This plate ties an air cylinder to two rail guide blocks. Datum: x rearward, y across, from the cylinder's axis at its front face.

Below, flat against it: two blocks, 44 wide in x, steel bodies 51 long in y, centred at (-22, 22) and (60, 22). Each has four M5 threads, 7 deep, on 32 x 36. Their ground rear sides must be located.

On top: the cylinder, 52 wide, x 0 to 117, with M6 threads underneath at x 7.5 and 109.5, y ±10, and at y 0 between each pair a 5 mm dowel hole, 7 deep, the rear one a slot along x. It covers some block screws.

Screws to receive:
- from below, M6 at (98, -18), (98, 48), (109.5, 48)
- from above, M5 at (-16, 30), (-16, 49), (22, 32), M3 at (88, 50.5)
- M5 down into a bar at (11, 34), (11, 49).

The cylinder pushes 530 N and takes 380 N sideways, 36 mm above the blocks. 300 a year.

The plate has to hold threads and pressed pins in little height, because every millimetre lifts the cylinder's load further above the blocks. I take C45 steel, 10 mm thick, milled and ground, then blackened. M5 and M6 threads go right through and need no inserts.

It measures 166 x 82 mm, from x -50 to 116 and y -26 to 56. That covers the front block's steel body and carries the rear foot.

The cylinder lies over some block screws, so all eight heads sit in counterbores 10 mm wide and 5.8 deep. The 4.2 mm left under the heads lets an M5 x 10 screw reach 5.8 mm into the block's 7 mm thread.

Two 4 mm pins behind each block, 46 mm apart, locate its ground side. They are pressed 6 mm into holes reamed 0.02 mm under size. Two 5 mm dowels on the cylinder's centre line sit in blind holes, so they cannot drop through.

The part in FreeCAD (millimetres):

```python
"""Plate."""

import math
import FreeCAD as App
import Part
from FreeCAD import Vector

CLEAR = {3: 3.4, 5: 5.5, 6: 6.6, 8: 9}
LEAD_IN = 0.5
DRILL_POINT = 140
BLOCK_W = 44
BLOCK_HOLES = (32, 36)
BLOCK_XS, BLOCK_Y = (-22, 60), 22
PLATE_X, PLATE_Y, PLATE_T, PLATE_R = (-50, 116), (-26, 56), 10, 4
M5_BORE, M5_BORE_DEPTH = 10, 5.8
DOWEL_D = 5
DOWEL_L = 12
DOWEL_DRILL = 4.8
DATUM_PIN_D = 4
DATUM_PIN_IN = 6
DATUM_PIN_DRILL = 3.8
DATUM_PIN_SPAN = 46
PIN_TIGHT = 0.02  # the datum pins are pressed into holes reamed this much under size
CAP_T = 15
BARREL_L = 87
REAR_X = CAP_T + BARREL_L
FOOT_Y = 10
HOLDER_SCREW = (88, 50.5)
UNDER_W = 12
TAB_SCREW_Y = 48
BAR_X, BAR_SCREW_YS = PLATE_X[1] - 1.5 * UNDER_W, (-18, 48)
HOSE_SCREW_X = -16
HOSE_SCREW_YS = (30, 49)
HEAD_BAR_W = 12
HEAD_BAR_SCREW_YS = (34, 49)
HEAD_BAR_X = BLOCK_XS[0] + BLOCK_W / 2 + DATUM_PIN_D + 1 + HEAD_BAR_W / 2
CLIP_SCREW = (22, 32)
CAP_XS = (CAP_T / 2, REAR_X + CAP_T / 2)
BLOCK_SCREWS = [(x + i * BLOCK_HOLES[0] / 2, BLOCK_Y + j * BLOCK_HOLES[1] / 2) for x in BLOCK_XS for i in (-1, 1) for j in (-1, 1)]
DATUM_PINS = [(x + (BLOCK_W + DATUM_PIN_D) / 2, BLOCK_Y + j * DATUM_PIN_SPAN / 2) for x in BLOCK_XS for j in (-1, 1)]
HEAD_BAR_SCREWS = [(HEAD_BAR_X, y) for y in HEAD_BAR_SCREW_YS]
FOOT_SCREWS = [(x, j * FOOT_Y) for x in CAP_XS for j in (-1, 1)]
DOWELS = [(x, 0) for x in CAP_XS]
HOSE_SCREWS = [(HOSE_SCREW_X, y) for y in HOSE_SCREW_YS]
M5_TAPS = [*HOSE_SCREWS, CLIP_SCREW]
UNDER_SCREWS = [(BAR_X, y) for y in BAR_SCREW_YS] + [(CAP_XS[1], TAB_SCREW_Y)]


def point_of(d):
    """Height of a drill's point."""
    return d / 2 / math.tan(math.radians(DRILL_POINT / 2))


def reamed(drill, d, depth):
    """A drilled hole from z = 0 downward, its upper part reamed to the diameter `d`."""
    drilled = depth + 1
    point = point_of(drill)
    ream = Part.makeCylinder(d / 2, depth, Vector(0, 0, -depth))
    bore = Part.makeCylinder(drill / 2, drilled, Vector(0, 0, -drilled))
    tip = Part.makeCone(0, drill / 2, point, Vector(0, 0, -drilled - point))
    return ream.multiFuse([bore, tip]).removeSplitter()


plate = Part.makeBox(PLATE_X[1] - PLATE_X[0], PLATE_Y[1] - PLATE_Y[0], PLATE_T, Vector(PLATE_X[0], PLATE_Y[0], 0))
corners = [e for e in plate.Edges
           if abs(e.CenterOfMass.x - PLATE_X[0]) < 0.01 and abs(e.CenterOfMass.z - PLATE_T / 2) < 0.01]
plate = plate.makeFillet(PLATE_R, corners)
plate = plate.makeChamfer(LEAD_IN, [e for e in plate.Edges if e.CenterOfMass.z > PLATE_T - 0.01])

holes = []
for x, y in BLOCK_SCREWS + HEAD_BAR_SCREWS:
    holes.append(Part.makeCylinder(CLEAR[5] / 2, PLATE_T + 2, Vector(x, y, -1)))
    holes.append(Part.makeCylinder(M5_BORE / 2, M5_BORE_DEPTH + 1, Vector(x, y, PLATE_T - M5_BORE_DEPTH)))

dowel_hole = reamed(DOWEL_DRILL, DOWEL_D, DOWEL_L / 2)
for x, y in DOWELS:
    holes.append(dowel_hole.translated(Vector(x, y, PLATE_T)))

for spots, d in ((FOOT_SCREWS, CLEAR[6]), ([HOLDER_SCREW], 3), (M5_TAPS, 5), (UNDER_SCREWS, 6)):
    for x, y in spots:
        holes.append(Part.makeCylinder(d / 2, PLATE_T + 2, Vector(x, y, -1)))

# the datum pins go in from below
pin_hole = reamed(DATUM_PIN_DRILL, DATUM_PIN_D - PIN_TIGHT, DATUM_PIN_IN).rotated(Vector(0, 0, 0), Vector(1, 0, 0), 180)
for x, y in DATUM_PINS:
    holes.append(pin_hole.translated(Vector(x, y, 0)))

result = plate.cut(holes).removeSplitter()
Part.show(result)
```
